Design the dirt container of a robot vacuum. It lifts out upward and must show how full it is. Datum: floor under the wheel axle, front -y, z up.

- Capacity at least 0.5 L; 0.6 kg when full.
- Well: x ±91, y 9 to 99.5 (to 113.5 within x ±72), floor z 31 (z 26 within x ±72, feet up to z 35 at x ±80), walls leaning in 1°. Its front wall slopes at 45° through y 22.5, z 52.5, down to y 36.
- Air enters there through a soft gasket round 114 x 19 mm.
- A ledge at z 81.3 carries it, inside walls at x ±105.5. Windows in these, y 68.5 to 76.5 and up to z 84.9, are for holding it in with about 10 N.
- Behind, a filter frame 124 x 54.6 slides in from above. Its side flanges reach x ±65.7 and are about 2 mm thick at mid-height; its 3 mm foam needs a quarter squeeze.
- Handle pins: 2 mm, y 50, z 86. Cover pins: 2 mm, y 101.5, z 86.3.
- The handle's arms, 4.4 mm thick, lie outside x ±102 and must stop at 108°. The cover's ears end at x ±83; its latch, 16 mm wide, hooks forward under the flange from y 5.9, where the ledge is sunk to z 77.5 within x ±40.
- 100,000 a year.

Dirt has to be visible and the bin must hold itself in, so it is moulded in clear polycarbonate, which is also tough enough for spring arms.

The 2 mm walls follow the well's sides with 1.5 mm of play and its 45° front with 1.2, and the middle is deeper. That gives about 0.65 L. The inlet is 112 mm wide and cut vertically through the slope, so it needs no slide.

A flange at z 81.3 rests on the ledge. In each side of it a slit frees an arm 1.8 mm thick and about 18 long, with a ramped nose. Entering, the nose yields about 1 mm at its rear end, 13.5 mm from the root: a strain near 1.5 %, where polycarbonate bears about 2 % again and again.

The filter frame drops into a T slot behind. Each face of the slot leans 0.6°, so the foam is squeezed little by little over the last 35 mm or so of the stroke, and rubs as far again before a lift frees it.

Lugs on the rim take the pins, and buttresses stop the handle. Slides form the filter window and pin holes.

The model, in build123d:

```python
"""Bin."""

import math
from build123d import *

THIN = 2.0
DRAFT = 1.0
TALL_DRAFT = 0.6
CORNER, TIGHT_CORNER = 1, 0.8  # radii inside a corner between two walls; outside it is one wall more
WELL_HALF = 91
WELL_Y0 = 9
WELL_Y1 = 99.5
WELL_Z = 26
FILTER_BAY_HALF = 72
FLANGE_LEDGE_Z = 81.3
WELL_FOOT_Z = 35
SLOPE_Y, SLOPE_Z, SLOPE_FOOT_Y = 22.5, 52.5, 36  # middle of the inlet, on a 45 degree wall
MOUTH_W = 114
BIN_GAP = 1.2
BIN_PLAY = 1.5
BIN_RIM_Z = 83.8
BIN_FLANGE_HALF = 104.5
DETENT_Y = 70
DETENT_ROOT_Y = 88.5
DETENT_T = 1.8
DETENT_REACH = 1.9
BIN_HINGE_Y = 101.5
BIN_HINGE_Z = 86.3
BIN_HINGE_X = 83
LATCH_Y = 5.9
LATCH_HALF = 8
HANDLE_Y = 50
HANDLE_T = 4.4
HANDLE_IN = 102
HANDLE_Z = BIN_RIM_Z + HANDLE_T / 2 + 0.05
HANDLE_OPEN = 108
FRAME_HALF = 62
FRAME_Z0 = 28.8
FRAME_Z1 = 83.4
FRAME_SLOT = 4.8
FRAME_TAPER = 0.6
FILTER_WINDOW_HALF = 55
PIN_D = 2
KNURL = 0.012


def rounded(*corners):
    """A face through corners (x, y) or (x, y, radius)."""
    with BuildSketch() as sketch:
        Polygon(*[c[:2] for c in corners], align=None)
        for x, y, radius in (c for c in corners if len(c) > 2 and c[2]):
            fillet(sketch.vertices().sort_by_distance((x, y, 0))[0], radius)
    return sketch.sketch


def rect(x0, x1, y0, y1, radius=0):
    return rounded((x0, y0, radius), (x1, y0, radius), (x1, y1, radius), (x0, y1, radius))


def symmetric(*corners):
    """A face from the corners of its +x half."""
    return rounded(*corners, *[(-c[0], *c[1:]) for c in reversed(corners)])


def grown(sketch, amount):
    return Face(sketch.face().outer_wire().offset_2d(amount, Kind.INTERSECTION)) if amount else sketch


def lean(height, angle=DRAFT):
    return height * math.tan(math.radians(angle))


def drafted(sketch, z0, z1, angle=DRAFT):
    """The sketch, true at z0, drawn out to z1; a positive angle narrows it on the way."""
    solid = Solid.extrude(Pos(0, 0, z0) * sketch.face(), (0, 0, z1 - z0))
    walls = [f for f in solid.faces() if abs(f.normal_at().Z) < 1e-6]
    return solid.draft(walls, Plane((0, 0, z0), z_dir=(0, 0, z1 - z0)), angle) if angle else solid


def rod(start, end, d):
    way = Vector(end) - Vector(start)
    return Solid.make_cylinder(d / 2, way.length, Plane(start, z_dir=way))


def across(sketch, x0, x1):
    """A side view (y, z), drawn out along x."""
    return Solid.extrude(Plane.YZ.offset(x0) * sketch.face(), (x1 - x0, 0, 0))


def lengthwise(sketch, y0, y1):
    """A front view (x, z), drawn out along y."""
    return Solid.extrude(Plane.XZ.offset(-y0) * sketch.face(), (0, y1 - y0, 0))


def mirrored(*solids):
    return [*solids, *[s.mirror(Plane.YZ) for s in solids]]


def creases(solid, hollow):
    """A solid's sharp edges: the hollow ones, or the ridges."""
    normals = {}
    for face in solid.faces():
        for edge in face.edges():
            normals.setdefault(edge, []).append(face.normal_at(edge @ 0.5))
    folds = [(edge, pair[0] - pair[-1]) for edge, pair in normals.items()]
    return [edge for edge, fold in folds if fold.length > 0.2 and solid.is_inside(edge @ 0.5 + 0.02 * fold) == hollow]


def eased(solid, ridge, hollow=0, open_z=()):
    """The solid with its hollow edges and then its ridges rounded, but for those that lie level at open_z."""
    for radius, kind in ((hollow, True), (ridge, False)):
        edges = [e for e in creases(solid.solid(), kind) if not any(all(abs((e @ t).Z - z) < 0.01 for t in (0, 0.5, 1)) for z in open_z)] if radius else []
        solid = solid.solid().fillet(radius, edges) if edges else solid
    return solid


def pad(sketch, z0, z1, angle=DRAFT):
    add(drafted(sketch, z0, z1, angle))


def pocket(sketch, z0, z1, angle=DRAFT):
    remove(drafted(sketch, z0, z1, angle))


def remove(*solids):
    add(list(solids), mode=Mode.SUBTRACT)


def under_slope(rise):
    """All that lies under and ahead of the well's sloping wall, moved rise toward the bin."""
    line, foot = SLOPE_Y + SLOPE_Z + rise * math.sqrt(2), SLOPE_FOOT_Y + rise
    return across(rounded((line - 72, 72), (foot, line - foot, 2), (foot + lean(line - foot, 2), 0), (-20, 0), (-20, 72)), -130, 130)


def bin_plan():
    return rect(-WELL_HALF + BIN_PLAY, WELL_HALF - BIN_PLAY, WELL_Y0 + BIN_PLAY, WELL_Y1 - BIN_PLAY, 8)


def bin_tub(inset, rails=0):
    """The bin's outside at inset = 0, its room at THIN; rails: how far the block for the filter frame stands out behind."""
    sump = rect(-FILTER_BAY_HALF + 2, FILTER_BAY_HALF - 2, WELL_Y0 + 12, WELL_Y1 - BIN_PLAY + rails)
    down = lambda plan, z: drafted(grown(plan, -inset), BIN_RIM_Z, z + inset)
    tub = down(bin_plan(), WELL_FOOT_Z + 0.3).fuse(down(sump, WELL_Z + 0.3)).cut(under_slope(BIN_GAP + inset))
    return eased(tub, CORNER + THIN - inset, CORNER + inset, [BIN_RIM_Z])


def frame_slot(reach=10):
    """The T slot in which the filter frame slides down; its taper draws the frame's seal on to the bin."""
    y = WELL_Y1 - BIN_PLAY
    plan = symmetric((FRAME_HALF + 4.6, y), (FRAME_HALF + 4.6, y + FRAME_SLOT), (FRAME_HALF + 1, y + FRAME_SLOT), (FRAME_HALF + 1, y + reach))
    return eased(drafted(plan, BIN_RIM_Z, FRAME_Z0, FRAME_TAPER), TIGHT_CORNER, open_z=[BIN_RIM_Z])


def filter_window(y0, y1):
    return Plane.XZ * drafted(rect(-FILTER_WINDOW_HALF, FILTER_WINDOW_HALF, FRAME_Z0 + 8, FRAME_Z1 - 7, 3), -y1, -y0)


def bin_inlet():
    return drafted(rect(-MOUTH_W / 2 + 1, MOUTH_W / 2 - 1, SLOPE_Y - 4.2, SLOPE_Y + 7.4, 2), SLOPE_Z + 15, SLOPE_Z - 12, TALL_DRAFT)


def bin_pin_holes(end):
    """The seats of the handle's and the cover's pins at +x, drawn out to x = end."""
    return [rod((x, y, z), (end, y, z), PIN_D - KNURL) for x, y, z in ((HANDLE_IN - 6.2, HANDLE_Y, HANDLE_Z), (BIN_HINGE_X, BIN_HINGE_Y, BIN_HINGE_Z))]


y, rim = WELL_Y1 - BIN_PLAY, BIN_RIM_Z
with BuildPart() as part:
    add(bin_tub(0, FRAME_SLOT + 2.6))
    pad(symmetric((BIN_FLANGE_HALF, 1.1, 14), (BIN_FLANGE_HALF, 93.3, 5), (89.5, 107.4, 3)), rim, FLANGE_LEDGE_Z, 0)
    fillet(creases(part.part, hollow=True), CORNER)
    remove(bin_tub(THIN), frame_slot())
    remove(filter_window(y - 5, y + 1), bin_inlet())
    # Slot for the cover's latch
    pocket(rect(-LATCH_HALF - 0.5, LATCH_HALF + 0.5, LATCH_Y - 0.1, LATCH_Y + 2.8), rim, FLANGE_LEDGE_Z, 0)
    remove(across(rounded((LATCH_Y - 0.7, rim), (LATCH_Y - 0.1, rim - 0.9), (LATCH_Y - 0.1, rim)), -LATCH_HALF - 0.5, LATCH_HALF + 0.5))
    # Detents: an arm freed from each side of the flange, with a ramped nose
    edge, back = BIN_FLANGE_HALF, BIN_FLANGE_HALF - DETENT_T
    slit = rounded((edge + 1, DETENT_Y), (back, DETENT_Y), (back, DETENT_ROOT_Y, 0.9), (back - 2.2, DETENT_ROOT_Y, 0.9), (back - 2.2, DETENT_Y - 1.4), (edge + 1, DETENT_Y - 1.4))
    nose = rounded((back, FLANGE_LEDGE_Z), (edge, FLANGE_LEDGE_Z), (edge + DETENT_REACH, rim - 0.2), (edge + DETENT_REACH, rim + 0.1), (edge + 0.4, rim + 1.6), (back, rim + 1.6))
    remove(*mirrored(drafted(slit, rim, FLANGE_LEDGE_Z, 0)))
    add(mirrored(lengthwise(nose, DETENT_Y, DETENT_Y + 5) & drafted(rect(back, edge + 5, DETENT_Y, DETENT_Y + 5), FLANGE_LEDGE_Z, rim + 2)))
    # Lugs of the handle with their stops, and lugs of the cover
    add(mirrored(drafted(rect(HANDLE_IN - 7.3, HANDLE_IN - 0.3, HANDLE_Y - 2.7, HANDLE_Y + 2.7), rim, HANDLE_Z + 2.6)))
    top = HANDLE_Z + 6
    face = lambda z: (HANDLE_Y + HANDLE_T / 2 / math.sin(math.radians(HANDLE_OPEN)) + lean(z - HANDLE_Z, HANDLE_OPEN - 90), z)
    foot = face(HANDLE_Z - 0.7)
    buttress = across(rounded((foot[0], rim), foot, face(top), (face(top)[0] + 2.4, top), (face(top)[0] + 9, rim)), HANDLE_IN - 2, BIN_FLANGE_HALF + 1)
    add(mirrored(buttress & drafted(rect(HANDLE_IN - 1.4, BIN_FLANGE_HALF, HANDLE_Y, HANDLE_Y + 16), rim, top + 1, TALL_DRAFT)))
    add(mirrored(drafted(rect(BIN_HINGE_X + 0.2, BIN_HINGE_X + 5.2, BIN_HINGE_Y - 2.3, BIN_HINGE_Y + 2.3), rim, BIN_HINGE_Z + 2.3)))
    remove(*mirrored(*bin_pin_holes(HANDLE_IN)))

result = part.part
```
